- Joins a welding robot's shoulder J2 to its elbow J3; the axes are parallel, 630 mm apart.
- Datum: a plane 3 mm in front of both joint drums. "In front" is away from them.
- J2 output: 140 mm spigot reaching 8 mm in front, with twelve M8 on a 124 mm circle and three M12 on 87.
- J3 output: 118 mm spigot reaching 6 mm in front, with twelve M6 on 100 and three M10 on 73.
- The screws of each output stand in three even groups: a large one, and outside it four small ones 15 degrees apart. One group is straight below J2, and one straight above J3.
- Each output also takes a 6 mm dowel, 62 mm above J2 or 50 mm below J3, a 50 x 2 mm O-ring on its face, and an M10 x 1 grease outlet from its bore, which is 36 or 31 mm wide. A 4 mm pin sets each axis to zero.
- Peak torques: 1,230 and 600 N m. Weight loads J2's motor.
- Travel of J2: 60 degrees back, 90 forward. Three degrees later a fixed 28 mm buffer, 124 mm below J2 and 5 to 21 mm behind the plane, stops the arm. At full speed its pin bends, at 1,000 N m over 41 mm: 24 kN.
- The elbow stops on a pin with an M20 stud, 112 mm below J3.
- A 24 mm conduit runs 60 mm in front, sheltered. Two clamps hold it, 142 and 489 mm above J2, each by two M4 screws 20 mm apart.
- Two clips with M5 screws hold a weld lead on the arm's back, 300 and 400 mm above J2.
- 300 a year; castings can't be heat treated in the shop.

A hollow body shelters the conduit and is stiff for its weight, so the arm is a cored sand casting in A356 with 8 mm walls, 7 mm at the bevels. The foundry delivers it in T6.

Two round hubs, 220 and 174 mm across, are joined by hollow flanks with a waist of about 139 mm. In an overrun the buffer's 24 kN at 124 mm, 3,000 N m, can add to the drive's 1,230. There 4,200 N m over some 90 cm3 gives roughly 47 MPa, and A356-T6 yields at 165; stiffness and castability decide the wall.

Solid metal fills the hubs in front of the spigot seats: 21 mm under J2's screws and 15 mm under J3's. The screws enter from recesses in front, which are 3 mm deeper than the heads need, for steel plates that spread their load. Large openings in the front let the conduit in and out.

Two lugs on the lower hub reach 16 mm behind the plane to meet the buffer. Webs tie them to the hub, because a thin wall wouldn't take 24 kN. That load bends a lug's root, about 21 x 40 mm, with some 45 MPa. A solid boss holds the M20 thread. Everything is machined from two sides.

The model, in FreeCAD:

```python
"""Lower arm. The origin is on J2's axis, 100 mm behind the brief's plane. The front is toward -y, J3 is up z, and the arm swings forward toward x."""

import math

import FreeCAD as App
import Part
from FreeCAD import Vector

X = Vector(1, 0, 0)
Y = Vector(0, 1, 0)
Z = Vector(0, 0, 1)
COARSE = {3: 0.5, 4: 0.7, 5: 0.8, 6: 1, 8: 1.25, 10: 1.5, 12: 1.75, 20: 2.5}  # metric thread pitches
CLEARANCE = {3: 3.4, 4: 4.5, 5: 5.5, 6: 6.6, 8: 9, 10: 11, 12: 13.5, 16: 18}
POINT = 0.3  # height of a drill's point, in diameters
LEAD = 0.5  # lead-in chamfer of seats and spigots
STOCK = 3  # machining stock on castings
DRAFT = 1


class Holes:
    def __init__(self, spots, way, d, depth, pitch=0, pilot=0):  # pitch: tapped; pilot: drilled on to this depth
        self.spots, self.way, self.d, self.depth, self.pitch, self.pilot = spots, way, d, depth, pitch, pilot


class Seat:
    def __init__(self, at, way, d, depth, fit=False):
        self.at, self.way, self.d, self.depth, self.fit = at, way, d, depth, fit


PIN_6 = (6, 16, 7)  # a hardened dowel, ISO 8734: diameter, length, and how far it stands out of the piece that it is pressed into
PIN_GRIP = 0.015
ZERO_D = 4  # reamed holes in the two links of each axis line up at its zero, for the mastering pin
BUFFER_D = 28
STOP_STUD = (20, 24)
STOP_SEAT_D = 36


def near(y):
    """The upright plane at y, seen from in front: profiles in it are drawn in x and z."""
    return App.Placement(Vector(0, y, 0), App.Rotation(X, 90))


def polar(radius, angle):
    return radius * math.cos(math.radians(angle)), radius * math.sin(math.radians(angle))


def grid(xs, ys, zs):
    return [Vector(x, y, z) for x in xs for y in ys for z in zs]


def both(size):
    return -size, size


def tapped(spots, way, d, depth, pitch=None, pilot=0):
    pitch = pitch or COARSE[d]
    return Holes(spots, way, d, depth, pitch, pilot or depth + 2 * pitch)


def clear(spots, way, screw, depth):
    return Holes(spots, way, CLEARANCE[screw], depth)


def pinned(spots, way, pin):
    d, length, out = pin
    return Holes(spots, way, d - PIN_GRIP, length - out + 1)


def zero_hole(at, way, depth):
    return Holes([at], way, ZERO_D, depth)


def on_side(radius, angle, y, x=0, z=0):
    """A point on a circle about an axis along y."""
    u, v = polar(radius, angle)
    return Vector(x + u, y, z + v)


ARM_LENGTH = 630  # J2 to J3
J2_GEAR, J3_GEAR = (140, 42), (118, 36)  # carrier, output
J2_CLUSTER, J3_CLUSTER = (124, 87, 30), (100, 73, 90)  # circle, inner, start
J2_SCREWS, J3_SCREWS = (8, 12), (6, 10)  # small, large
CLUSTER_STEP = 15
FACE_GROOVE = (1.5, 3)
FACE_RING = 50
CLAMP_PITCH = 20


def cluster(c, y, z):
    circle, inner, start = c
    groups = [start + 120 * k for k in range(3)]
    small = [on_side(circle / 2, g + CLUSTER_STEP * (k - 1.5), y, 0, z) for g in groups for k in range(4)]
    return small, [on_side(inner / 2, g, y, 0, z) for g in groups]


def output_pin(c, turn, face):
    """Where a dowel clocks its output, between two groups of screws."""
    circle, inner, start = c
    return [on_side(circle / 2, start + turn, face.y, 0, face.z)]


J2_SEAT_Y = -66
BUFFER_R = 124
J2_STOPS = (-63, 93)
J2_ZERO = (101, 115)
GREASE_D = 10
GREASE_PITCH = 1
ARM_J2_R, ARM_J3_R, ARM_FLANK_R, ARM_WALL = 110, 87, 1700, 8
ARM_BACK_Y, ARM_CREASE_Y, ARM_FRONT_Y, ARM_BEVEL = -100, -141, -192, 28
ARM_FRONT_R, ARM_CREASE_R = 22, 14
ARM_RAMPS = [(-150, 5), (ARM_FRONT_Y, 122), (ARM_FRONT_Y, 511), (-135, 575)]  # y and z where the front face falls to the two rims
ARM_MOUTHS = [[(80, 30), (80, 60), (55, 112, 18)], [(54, 575), (54, 546), (40, 516, 8)]]  # halves of the two openings for the conduit
ARM_J2_FLOOR, ARM_J3_FLOOR, ARM_J2_RECESS, ARM_J3_RECESS = -132, -124, 142, 117
PRESSURE_T = 3  # steel plates are the floors of the two recesses, and keep the screw heads from sinking into the casting
J3_SEAT_Y = -70
CLAMP_Z = (142, 489)
ARM_SEATS = [Seat(Vector(0, ARM_BACK_Y, z), -Y, carrier, ARM_BACK_Y - seat + output, True) for z, (carrier, output), seat in ((0, J2_GEAR, J2_SEAT_Y), (ARM_LENGTH, J3_GEAR, J3_SEAT_Y))]
ARM_FACES = [seat.at + seat.way * seat.depth for seat in ARM_SEATS]
ARM_RECESSES = [Seat(Vector(0, floor - STOCK, z), Y, d, STOCK + PRESSURE_T) for z, floor, d in ((0, ARM_J2_FLOOR, ARM_J2_RECESS), (ARM_LENGTH, ARM_J3_FLOOR, ARM_J3_RECESS))]
ARM_J2_SMALL, ARM_J2_LARGE = [clear(spots, Y, d, 26) for spots, d in zip(cluster(J2_CLUSTER, ARM_J2_FLOOR, 0), J2_SCREWS)]
ARM_J3_SMALL, ARM_J3_LARGE = [clear(spots, Y, d, 20) for spots, d in zip(cluster(J3_CLUSTER, ARM_J3_FLOOR, ARM_LENGTH), J3_SCREWS)]
ARM_PINS = [pinned(output_pin(c, turn, face), -Y, PIN_6) for c, turn, face in zip((J2_CLUSTER, J3_CLUSTER), (60, 180), ARM_FACES)]
J3_ZERO = (85, -82)  # radius and angle
ARM_ZEROS = [zero_hole(on_side(*zero, ARM_BACK_Y, 0, z), -Y, depth) for zero, z, depth in ((J2_ZERO, 0, 12), (J3_ZERO, ARM_LENGTH, 28))]
ARM_CLAMPS = clear(grid(both(CLAMP_PITCH / 2), [ARM_FRONT_Y], CLAMP_Z), Y, 4, ARM_WALL + 1)
ARM_DRAINS = clear(grid(both(CLAMP_PITCH / 2), [ARM_BACK_Y], CLAMP_Z), -Y, 4, ARM_WALL + 1)
ARM_LUG_H, ARM_TOOTH_H, ARM_WEB_H, ARM_LUG_BLEND, ARM_TOOTH_BLEND = 26, 16, 30, 4, 5
ARM_LUG, ARM_TOOTH = [(86, -18), (106, -18), (132, -2), (132, 8), (122, 24), (106, 42), (86, 42)], [(109, 0), (146, 0), (146, 20), (109, 20), (109, 10)]
ARM_WEB = [(60, -24), (160, -24), (160, 32), (60, 32)]
LUG_FACES = [(way, stop - 90 + way * math.degrees(math.asin(BUFFER_D / 2 / BUFFER_R))) for way, stop in zip((-1, 1), J2_STOPS)]
J3_BUFFER_R, ARM_BOSS_W, ARM_BOSS = 112, 60, ((-140, -84, 40), (-106, -62, 26))  # the boss of J3's stop pin and its web to the hub: bottom and top from J3, height
ARM_STOP_SEAT = Seat(Vector(0, ARM_BACK_Y, ARM_LENGTH - J3_BUFFER_R), -Y, STOP_SEAT_D, 12)
ARM_STOP = tapped([ARM_STOP_SEAT.at - Y * ARM_STOP_SEAT.depth], -Y, STOP_STUD[0], STOP_STUD[1] + 9)
OUTLET_X = -15  # the grease outlets of J2 and J3 open into the carriers' bores, inside their O-rings and beside the conduit
ARM_GREASE = [tapped([Vector(OUTLET_X, floor + PRESSURE_T, face.z)], Y, GREASE_D, 12, GREASE_PITCH, face.y - floor - PRESSURE_T + 1) for floor, face in zip((ARM_J2_FLOOR, ARM_J3_FLOOR), ARM_FACES)]
P_CLIP_Z = (300, 400)  # two P-clips hold the weld lead on the arm's back
P_CLIP_HX = 14.0  # from the lead's axis to the screw
ARM_CLIPS = tapped(grid([P_CLIP_HX], [ARM_BACK_Y], P_CLIP_Z), -Y, 5, ARM_WALL + 3)


def turned(profile):
    """A body of revolution about z through (radius, z) corners."""
    points = [Vector(r, 0, z) for r, z in profile]
    return Part.Face(Part.makePolygon(points + points[:1])).revolve(Vector(0, 0, 0), Z, 360)


def placed(tool, at, way):
    """The tool with its origin at a point and its z along way."""
    return tool.transformed(App.Placement(at, App.Rotation(Z, way)).toMatrix())


def outline(corners, plane, inset=0):
    """A polygon whose corners are (u, v) or (u, v, radius), drawn inset by a distance."""
    if sum(a[0] * b[1] - a[1] * b[0] for a, b in zip(corners, corners[1:] + corners[:1])) < 0:
        corners = corners[::-1]
    points = [Vector(c[0], c[1], 0) for c in corners]
    bends = []
    for k, corner in enumerate(corners):
        a = (points[k] - points[k - 1]).normalize()
        b = (points[(k + 1) % len(points)] - points[k]).normalize()
        left_a, left_b = Vector(-a.y, a.x, 0), Vector(-b.y, b.x, 0)
        p = points[k] + (left_a + left_b) * (inset / (1 + left_a.dot(left_b)))
        if len(corner) > 2 and corner[2]:
            side = 1 if a.cross(b).z > 0 else -1
            radius = corner[2] - side * inset
            reach = radius * math.tan(a.getAngle(b) / 2)
            centre = p - a * reach + left_a * (side * radius)
            middle = centre + (p - centre).normalize() * radius
            bends.append([plane.multVec(q) for q in (p - a * reach, middle, p + b * reach)])
        else:
            bends.append([plane.multVec(p)])
    edges = []
    for bend, following in zip(bends, bends[1:] + bends[:1]):
        if len(bend) == 3:
            edges.append(Part.Arc(*bend).toShape())
        edges.append(Part.LineSegment(bend[-1], following[0]).toShape())
    return Part.Wire(edges)


def rectangle(u0, u1, v0, v1, radius=0):
    return [(u0, v0, radius), (u1, v0, radius), (u1, v1, radius), (u0, v1, radius)]


def prism(corners, y, high):
    """A side outline extruded from y toward the front."""
    return Part.Face(outline(corners, near(y))).extrude(Vector(0, -high, 0))


def drafted(corners, y, draft=DRAFT, start=0):
    """A side outline drawn from the parting out to y."""
    inset = abs(y - start) * math.tan(math.radians(draft))
    return Part.makeLoft([outline(corners, near(start)), outline(corners, near(y), inset)], True, True)


def edges_at(shape, y):
    return [e for e in shape.Edges if abs(e.CenterOfMass.y - y) < 0.01]


def blend(body, feature, radius, where=lambda middle: True):
    """Joins a feature to the body and fillets the corners between them."""
    joined = body.fuse(feature).removeSplitter()
    corners = []
    for edge in joined.Edges:
        middle = edge.discretize(3)[1]
        if where(middle) and all(Part.Vertex(middle).distToShape(s.Shells[0])[0] < 0.01 for s in (body, feature)):
            corners.append(edge)
    return joined.makeFillet(radius, corners)


def drill(body, *tables):
    """Cuts tables of holes. Threads are plain, at their major diameter."""
    for h in tables:
        core = (h.d - h.pitch) / 2
        wall = [(h.d / 2, 1), (h.d / 2, -h.depth)]
        if h.pitch:
            wall += [(core, -h.depth), (core, -h.pilot)]
        tool = turned([(0, 1), *wall, (0, wall[-1][1] - 2 * POINT * core)])
        for p in h.spots:
            body = body.cut(placed(tool, p, -h.way))
    return body


def bore(body, *seats):
    """Cuts bores; each one that fits has a lead-in."""
    for s in seats:
        r, top = s.d / 2, -STOCK - 1
        mouth = [(r + LEAD, top), (r + LEAD, 0), (r, LEAD)] if s.fit else [(r, top)]
        tool = turned([(0, top), *mouth, (r, s.depth), (0, s.depth)])
        body = body.cut(placed(tool, s.at, s.way))
    return body


def face_groove(body, at, way, ring_bore):
    """Cuts the groove of an O-ring into a flat face."""
    tool = turned([corner[:2] for corner in rectangle(ring_bore / 2, ring_bore / 2 + FACE_GROOVE[1], 0, FACE_GROOVE[0])])
    return body.cut(placed(tool, at, way))


def arm_outline(inset, y):
    """Two hubs joined by hollow flanks."""
    low, high = ARM_FLANK_R + ARM_J2_R, ARM_FLANK_R + ARM_J3_R
    waist_z = (low ** 2 - high ** 2 + ARM_LENGTH ** 2) / (2 * ARM_LENGTH)
    centre, top = Vector(math.sqrt(low ** 2 - waist_z ** 2), 0, waist_z), Vector(0, 0, ARM_LENGTH)
    a = centre * ((ARM_J2_R - inset) / low)
    b = top + (centre - top) * ((ARM_J3_R - inset) / high)
    waist = centre - X * (ARM_FLANK_R + inset)
    left = lambda p: Vector(-p.x, p.y, p.z)
    arcs = [
        (left(a), Vector(0, 0, inset - ARM_J2_R), a),
        (a, waist, b),
        (b, Vector(0, 0, ARM_LENGTH + ARM_J3_R - inset), left(b)),
        (left(b), left(waist), left(a)),
    ]
    return Part.Wire([Part.Arc(*[p + Y * y for p in arc]).toShape() for arc in arcs])


def arm_body(wall):
    """The arm's outside, or with a wall the room in it: drafted sides, a bevel, and a flat front."""
    side, bevel = ARM_BACK_Y - ARM_CREASE_Y, ARM_CREASE_Y - ARM_FRONT_Y
    lean = math.tan(math.radians(DRAFT))
    back = arm_outline(wall - lean * (side - wall), ARM_BACK_Y - wall)
    front = arm_outline(wall + ARM_BEVEL * (bevel - wall) / bevel, ARM_FRONT_Y + wall)
    sides = Part.makeLoft([back, arm_outline(wall, ARM_CREASE_Y)], True, True)
    arm = sides.fuse(Part.makeLoft([arm_outline(wall, ARM_CREASE_Y), front], True, True)).removeSplitter()
    arm = arm.makeFillet(ARM_FRONT_R - wall, edges_at(arm, ARM_FRONT_Y + wall))
    arm = arm.makeFillet(ARM_CREASE_R - wall, edges_at(arm, ARM_CREASE_Y))
    if wall:
        arm = arm.makeFillet(6, edges_at(arm, ARM_BACK_Y - wall))
    return arm


def at_lug(corners, way, face, radius=3):
    return [(*polar(r, face + way * angle), radius) for r, angle in corners]


def lower_arm_outside():
    ends = [(ARM_RAMPS[0][0], -ARM_J2_R - 10), (ARM_BACK_Y, -ARM_J2_R - 10), (ARM_BACK_Y, ARM_LENGTH + ARM_J3_R + 10), (ARM_RAMPS[3][0], ARM_LENGTH + ARM_J3_R + 10)]
    past = lambda a, b: (b[0] + (b[0] - a[0]) / 10, b[1] + (b[1] - a[1]) / 10)
    across = App.Placement(Vector(-2 * ARM_J2_R, 0, 0), App.Rotation(Vector(1, 1, 1), 120))  # drawn in y and z
    profile = outline([*ends, (*ARM_RAMPS[3], 40), past(ARM_RAMPS[3], ARM_RAMPS[2]), past(ARM_RAMPS[0], ARM_RAMPS[1]), (*ARM_RAMPS[0], 60)], across)
    arm = arm_body(0).common(Part.Face(profile).extrude(X * (4 * ARM_J2_R))).removeSplitter()
    for lug in LUG_FACES:
        ramp = drafted(at_lug(ARM_LUG, *lug), ARM_BACK_Y - ARM_LUG_H, 2, ARM_BACK_Y)
        ramp = ramp.makeFillet(2, edges_at(ramp, ARM_BACK_Y - ARM_LUG_H))
        arm = blend(arm, ramp, ARM_LUG_BLEND, lambda p: p.y < ARM_BACK_Y - 1)
        tooth = Part.makeCylinder(1.5 * ARM_J2_R, 1, Vector(0, ARM_BACK_Y, 0), -Y)
        tooth = tooth.fuse(drafted(at_lug(ARM_TOOTH, *lug, 7), ARM_BACK_Y + ARM_TOOTH_H, 2, ARM_BACK_Y)).removeSplitter()
        tooth = tooth.makeFillet(ARM_TOOTH_BLEND, [e for e in edges_at(tooth, ARM_BACK_Y) if e.Length < ARM_J2_R])
        tooth = tooth.common(drafted(at_lug(ARM_LUG, *lug), ARM_BACK_Y + ARM_TOOTH_H, 2, ARM_BACK_Y))
        arm = arm.fuse(tooth).removeSplitter()
    return arm


def lower_arm_rooms():
    rooms = arm_body(ARM_WALL)
    for half in ARM_MOUTHS:
        mouth = half + [(-x, *rest) for x, *rest in half[::-1]]
        rooms = rooms.fuse(prism(mouth, ARM_CREASE_Y, ARM_CREASE_Y - ARM_FRONT_Y + 1)).removeSplitter()
    for hub, floor, d in ((0, ARM_J2_FLOOR, ARM_J2_RECESS), (ARM_LENGTH, ARM_J3_FLOOR, ARM_J3_RECESS)):
        rooms = rooms.cut(Part.makeCone(d / 2 + 16, d / 2 + 6, ARM_BACK_Y - floor + STOCK, Vector(0, ARM_BACK_Y, hub), -Y))
    for lug in LUG_FACES:
        rooms = rooms.cut(prism(at_lug(ARM_WEB, *lug), ARM_BACK_Y, ARM_WEB_H))
    for bottom, top, high in ARM_BOSS:
        rooms = rooms.cut(prism(rectangle(*both(ARM_BOSS_W / 2), ARM_LENGTH + bottom, ARM_LENGTH + top, 5), ARM_BACK_Y, high))
    return rooms.removeSplitter()


arm = lower_arm_outside().cut(lower_arm_rooms())
arm = bore(arm, *ARM_SEATS, *ARM_RECESSES, ARM_STOP_SEAT)
for face in ARM_FACES:
    arm = face_groove(arm, face, -Y, FACE_RING)
arm = drill(arm, ARM_J2_SMALL, ARM_J2_LARGE, ARM_J3_SMALL, ARM_J3_LARGE, ARM_CLAMPS, ARM_DRAINS, ARM_STOP, ARM_CLIPS, *ARM_GREASE, *ARM_PINS, *ARM_ZEROS)

result = arm
Part.show(result)
```
